Please design the plate that carries a power module and passes its 300 W into 27 cooling fins.

Datum: centre of the module's seat, seen from the module side; x to the right, y up the page, along the air. Sizes in mm.

- Module: 94 × 34, long side on y, M5 at (0, ±40), 5 N m. Seat flat to 0.05 in 100.
- Chassis: M5 at (±69, 64) and (±69, −79). Earth current leaves here.
- Terminals: M5 at (7, 97.5) and (−59, 97.5).
- Thermal switch: M3 at (50, ±12). Fan bracket: M3 at (±57.5, −112.5).
- Module and terminal screws enter 8, M3 screws 5; all need 1.5 diameters of thread.
- Fins: soft aluminium sheet, 1.2 thick, 235 long on y, 68.5 high, at 4.9 pitch about x = 0, tips 81 below the seat. They must stay tight, metal to metal.

The cabinet allows 165 across. Air is dusty, up to 40 °C. We need 5,000 a year.

The fins' upper edges lie at 81 − 68.5 = 12.5 mm, so that is all the depth the blind holes have. M5 holes with 9 mm of full thread are drilled flat to 11.7 mm, leaving 0.8 mm.

The plate is 14.5 mm thick, which buries each fin 2 mm. It is an extrusion in 6063-T6: the grooves come with the section, and the alloy is harder than the fins. Wheels 3 mm wide roll down the lands between fins and spread them. Two ribs on each groove wall, 0.15 mm high, print into the sheet, and lips extend the grip by 0.6 mm.

The fin pack is 128.6 mm wide. At 150 mm, the plate has a 10.7 mm ledge on each side, where the chassis holes go right through without meeting a fin. Its 235 mm length matches the fins.

The face is milled after rolling, so any bow comes out of the seat. The metal stays bare for earthing.

The part in FreeCAD (millimetres):

```python
"""Base. Origin in the middle, level with the ledges' underside; the grooves run along y."""

import FreeCAD as App
import Part
from FreeCAD import Vector
from math import radians, sqrt, tan

WIDTH = 150
LENGTH = 235
THICK = 14.5
EDGE_BREAK = 0.4
FIN_COUNT = 27
FIN_PITCH = 4.9
FIN_THICK = 1.2
GROOVE_WIDTH = 1.4  # +-0.15 between the ribs as extruded
GROOVE_DEPTH = 2  # from the ledges' underside
RIB_COUNT = 2  # on each wall
RIB_PITCH = 0.8
RIB_HEIGHT = 0.15
RIDGE_HEIGHT = 0.8
RIDGE_CREST = 1
RIDGE_ANGLE = 45  # outer flank of the two end ridges
WHEEL_WIDTH = 3  # runs 0.35 clear of each fin
LIP_HEIGHT = 0.6  # also the crown of the wheel
M5 = dict(d=5, pitch=0.8, drill=4.2, mouth=6, depth=9, lead=1.5, drill_depth=11.7)  # flat floor
M3 = dict(d=3, pitch=0.5, drill=2.5, mouth=4, depth=6, lead=1, drill_depth=8)
M3_POINT = 140
COUNTERSINK = 90
MODULE_PITCH = 80  # for a 93 x 20 or 94 x 34 power module, whose screws enter 8 deep
SWITCH_PITCH = 24  # seat for a half-inch disc thermostat
SWITCH_X = 50
TERMINAL_XS = (7, -59)
TERMINAL_Y = 97.5
BRACKET_PITCH = 115
BRACKET_Y = -112.5
LEDGE_PITCH = 138
LEDGE_YS = (64, -79)
SIDES = (1, -1)
MODULE_HOLES = [(0, side * MODULE_PITCH / 2) for side in SIDES]
TERMINAL_HOLES = [(x, TERMINAL_Y) for x in TERMINAL_XS]
SWITCH_HOLES = [(SWITCH_X, side * SWITCH_PITCH / 2) for side in SIDES]
BRACKET_HOLES = [(side * BRACKET_PITCH / 2, BRACKET_Y) for side in SIDES]
THROUGH_M5 = [(side * LEDGE_PITCH / 2, y) for side in SIDES for y in LEDGE_YS]
BLIND_M5 = TERMINAL_HOLES + MODULE_HOLES
BLIND_M3 = SWITCH_HOLES + BRACKET_HOLES
FIELD_WIDTH = FIN_COUNT * FIN_PITCH
FIN_XS = [(i - (FIN_COUNT - 1) / 2) * FIN_PITCH for i in range(FIN_COUNT)]
WHEEL_RADIUS = ((WHEEL_WIDTH / 2) ** 2 + LIP_HEIGHT ** 2) / (2 * LIP_HEIGHT)
M3_TIP = M3["drill"] / 2 / tan(radians(M3_POINT / 2))
DOWN = Vector(0, 0, -1)


def ribbed_section(x, mouth, clear, floor):
    """A slot with the ledges' underside on z = 0: its mouth's points, then ribs, then the floor."""
    ribs = [(clear / 2 + k % 2 * RIB_HEIGHT, (k + 1) * RIB_PITCH / 2) for k in range(2 * RIB_COUNT)]
    wall = [*mouth, *ribs, (floor / 2, GROOVE_DEPTH)]
    left = [Vector(x - u, 0, z) for u, z in wall]
    right = [Vector(x + u, 0, z) for u, z in reversed(wall)]
    return left + right


def groove_section(x):
    """A groove as extruded, with the funnel between two ridges."""
    funnel = [((FIN_PITCH - RIDGE_CREST) / 2, -RIDGE_HEIGHT), (GROOVE_WIDTH / 2 + RIB_HEIGHT, 0)]
    return ribbed_section(x, funnel, GROOVE_WIDTH, GROOVE_WIDTH)


def root_section(x):
    """A fin's root as swaged: it bears the print of the ribs and keeps its mean thickness."""
    neck = [(FIN_THICK / 2, -LIP_HEIGHT), (FIN_THICK / 2, 0)]
    return ribbed_section(x, neck, FIN_THICK - RIB_HEIGHT, FIN_THICK)


def extruded_section(thick=THICK):
    """The base's section before swaging: ridged lands and open grooves."""
    toe = FIELD_WIDTH / 2 + RIDGE_HEIGHT
    crest = toe - RIDGE_HEIGHT / tan(radians(RIDGE_ANGLE))
    points = [Vector(-WIDTH / 2, 0, 0), Vector(-toe, 0, 0), Vector(-crest, 0, -RIDGE_HEIGHT)]
    for x in FIN_XS:
        points += groove_section(x)
    points += [Vector(crest, 0, -RIDGE_HEIGHT), Vector(toe, 0, 0), Vector(WIDTH / 2, 0, 0)]
    points += [Vector(WIDTH / 2, 0, thick), Vector(-WIDTH / 2, 0, thick), points[0]]
    return Part.Face(Part.makePolygon(points))


def furrow_section(x, start=-WHEEL_WIDTH / 2, end=WHEEL_WIDTH / 2):
    """The track of one swaging wheel, from start to end across its crown at x."""
    points = [
        Vector(x + u, 0, sqrt(WHEEL_RADIUS ** 2 - u ** 2) - WHEEL_RADIUS)
        for u in (start, (start + end) / 2, end)
    ]
    return Part.Arc(*points)


def swaged_section():
    """The base's section with the lands furrowed and closed on the roots."""
    # The end wheels run on flat over the ledges, so that their metal can only go to the end fins
    furrows = [furrow_section(-FIELD_WIDTH / 2, start=0)]
    furrows += [furrow_section(x + FIN_PITCH / 2) for x in FIN_XS[:-1]]
    furrows += [furrow_section(FIELD_WIDTH / 2, end=0)]

    edges = [furrows[0].toShape()]
    for x, before, after in zip(FIN_XS, furrows, furrows[1:]):
        edges += Part.makePolygon([before.EndPoint, *root_section(x), after.StartPoint]).Edges
        edges.append(after.toShape())
    edges += Part.makePolygon([
        furrows[-1].EndPoint,
        Vector(WIDTH / 2, 0, 0),
        Vector(WIDTH / 2, 0, THICK),
        Vector(-WIDTH / 2, 0, THICK),
        Vector(-WIDTH / 2, 0, 0),
        furrows[0].StartPoint,
    ]).Edges
    return Part.Face(Part.Wire(edges))


def countersunk_hole(thread, x, y, depth):
    """Cutters for a hole of the thread's diameter and its countersink, down from the top."""
    top = Vector(x, y, THICK)
    sink_depth = thread["mouth"] / 2 / tan(radians(COUNTERSINK / 2))
    return [
        Part.makeCylinder(thread["d"] / 2, depth, top, DOWN),
        Part.makeCone(thread["mouth"] / 2, 0, sink_depth, top, DOWN),
    ]


swaged = True

section = swaged_section() if swaged else extruded_section()
base = section.translated(Vector(0, -LENGTH / 2, 0)).extrude(Vector(0, LENGTH, 0))
top_edges = [e for e in base.Edges if e.CenterOfMass.z > THICK - 0.01]
base = base.makeChamfer(EDGE_BREAK, top_edges)

holes = []
for x, y in THROUGH_M5:
    holes += countersunk_hole(M5, x, y, 2 * THICK)
for thread, places in ((M5, BLIND_M5), (M3, BLIND_M3)):
    for x, y in places:
        holes += countersunk_hole(thread, x, y, thread["depth"])
        holes.append(Part.makeCylinder(thread["drill"] / 2, thread["drill_depth"], Vector(x, y, THICK), DOWN))
for x, y in BLIND_M3:
    holes.append(Part.makeCone(M3["drill"] / 2, 0, M3_TIP, Vector(x, y, THICK - M3["drill_depth"]), DOWN))

result = base.cut(holes)
Part.show(result)
```
